Please design the plate that carries the motor of a narrow screw module and takes the screw's thrust toward the motor. Base edge of the profile is y = 0, its centre x = 0.

The profile has M5 threads at x ±14, y 11, and 3 mm dowels at x ±17, y 3.5, 3 mm proud; allow 0.2 mm for centring. Lying modules are bolted with the profile's base on a bench, so the plate may not reach below y = 0 once centred. The screw's axis is at y 47. Outside sits a NEMA 23 motor: 57 mm square, pilot 38.1 × 1.6 mm, four screws M4 on a 47.14 mm square. Its 8 mm shaft is 21 mm long and must reach at least 12 mm past the plate.

Inside, a needle thrust bearing 21 mm across and 4 mm thick runs on the shaft, and may stand 1.5 mm out. It presses with 400 N, and with 1.4 kN at worst. The plate must come off the profile without removing the motor. On upright modules a cable clip is screwed to the bottom edge with M5. 900 a year.

Thickness is squeezed from two sides. The shaft must stand 12 mm clear, which allows 9 mm; thrust wants as much as possible. At 8 mm, 1,400 N acting 36 mm above the M5 screws gives 1,400 × 36 / 405 = 124 MPa beside their counterbores, under half the yield of 6061-T6.

From outside, a 38.15 mm seat 2 mm deep centres the motor. From inside, a 22.5 mm seat 2.5 mm deep holds the needle bearing and leaves it 1.5 mm proud. Between the two stay 3.5 mm of metal, with a 9 mm hole for the shaft.

The plate is as wide as the motor and ends level with its top, at y 75.5. The motor's lower edge is at y 18.5, so the M5 heads below it stay reachable. The foot ends at y 0.3. With its foot at y 0, a plate shifted down 0.2 mm in centring stands 0.2 mm below the profile's base and lifts a lying module off its bench; from y 0.3 it still clears the bench by 0.1 mm. An M5 thread in the foot takes the clip. A second pattern, M3 on a 31 mm square, is counterbored from inside. It is milled from plate in two set-ups, and the foot is tapped in a jig.

The model, in build123d:

```python
"""Narrow motor plate."""

from build123d import *

PITCH = {2.5: 0.45, 3: 0.5, 4: 0.7, 5: 0.8}
CLEARANCE = {2.5: 2.7, 3: 3.4, 4: 4.5, 5: 5.5}
COUNTERBORE = {2.5: (5, 2.7), 3: (6, 3.2), 4: (7.5, 4.3), 5: (9.5, 5.5)}  # diameter, depth
TAP_RUNOUT = 2  # pitches of drilled hole under a blind thread
LEAD_IN = 0.5
DOWEL_D = 3
DOWEL_OUT = 3
DOWEL_ROOM = 1
CENTRING_PLAY = 0.4  # the plate shifts within it until it is centred on the ball screw
DOWEL_WAY_D = DOWEL_D + CENTRING_PLAY
NARROW_AXIS = 47
NARROW_PORTS = [(-14, 11), (14, 11)]
NARROW_DOWELS = [(-17, 3.5), (17, 3.5)]
THRUST_SEAT_D, THRUST_SEAT, SHAFT_WAY_D = 22.5, 2.5, 9
MOTOR_W = 57
MOTOR_HOLES = 47.14
NARROW_PLATE_T = 8
NARROW_MOTOR_H = NARROW_AXIS + MOTOR_W / 2
MOTOR_PLATE_R = 3
NARROW_MOTOR_FOOT = 0.3  # the plate ends short of the profile's base, so that it clears the bench once centred
PILOT_SEAT_D, PILOT_SEAT = 38.15, 2
NEMA17_HOLES = 31
PLATE_CLIP_HOLE, PLATE_CLIP_THREAD = (0, NARROW_MOTOR_FOOT, NARROW_PLATE_T / 2), 7  # M5 in the foot of the narrow motor plate, for the cable clip of an upright module
ON_BASE = (Align.CENTER, Align.MIN)
DOWNWARD = (Align.CENTER, Align.CENTER, Align.MAX)


def pair(span, middle=0):
    return [middle - span / 2, middle + span / 2]


def grid(width, height, x=0, y=0):
    return [(u, v) for u in pair(width, x) for v in pair(height, y)]


def facing(normal, points):
    """Places on a face that looks along normal."""
    return [Location(Plane(point, z_dir=normal)) for point in points]


def tap_drill(size):
    return size - PITCH[size]


def tapped_holes(places, size, depth):
    with Locations(*places):
        Hole(size / 2, depth)
        Hole(tap_drill(size) / 2, depth + TAP_RUNOUT * PITCH[size])


def counterbored_holes(places, size, depth=None):
    with Locations(*places):
        CounterBoreHole(CLEARANCE[size] / 2, COUNTERBORE[size][0] / 2, depth or COUNTERBORE[size][1])


def dowel_holes(places):
    with Locations(*places):
        Hole(DOWEL_WAY_D / 2, DOWEL_OUT + DOWEL_ROOM)


def seat(places, diameter, depth):
    """A bore with a lead-in."""
    with Locations(*places):
        Cylinder(diameter / 2, depth, align=DOWNWARD, mode=Mode.SUBTRACT)
        Cone(diameter / 2, diameter / 2 + LEAD_IN, LEAD_IN, align=DOWNWARD, mode=Mode.SUBTRACT)


def plate_outline(width, height, top_r, foot_r, foot=0):
    with BuildSketch() as outline:
        with Locations((0, foot)):
            Rectangle(width, height - foot, align=ON_BASE)
        fillet(outline.vertices().group_by(Axis.Y)[-1], top_r)
        fillet(outline.vertices().group_by(Axis.Y)[0], foot_r)
    return outline.sketch


with BuildPart() as part:
    extrude(plate_outline(MOTOR_W, NARROW_MOTOR_H, MOTOR_PLATE_R, MOTOR_PLATE_R, NARROW_MOTOR_FOOT), NARROW_PLATE_T)
    seat([(0, NARROW_AXIS, NARROW_PLATE_T)], PILOT_SEAT_D, PILOT_SEAT)  # NEMA 23 pilot and holes
    with Locations(*grid(MOTOR_HOLES, MOTOR_HOLES, y=NARROW_AXIS)):
        Hole(4 / 2)
    seat(facing((0, 0, -1), [(0, NARROW_AXIS, 0)]), THRUST_SEAT_D, THRUST_SEAT)  # AS0821 seat
    with Locations((0, NARROW_AXIS)):
        Hole(SHAFT_WAY_D / 2)
    counterbored_holes(facing((0, 0, -1), grid(NEMA17_HOLES, NEMA17_HOLES, y=NARROW_AXIS)), 3)  # spare NEMA 17 holes
    counterbored_holes([(x, y, NARROW_PLATE_T) for x, y in NARROW_PORTS], 5)
    dowel_holes(NARROW_DOWELS)
    tapped_holes(facing((0, -1, 0), [PLATE_CLIP_HOLE]), 5, PLATE_CLIP_THREAD)

result = part.part
```
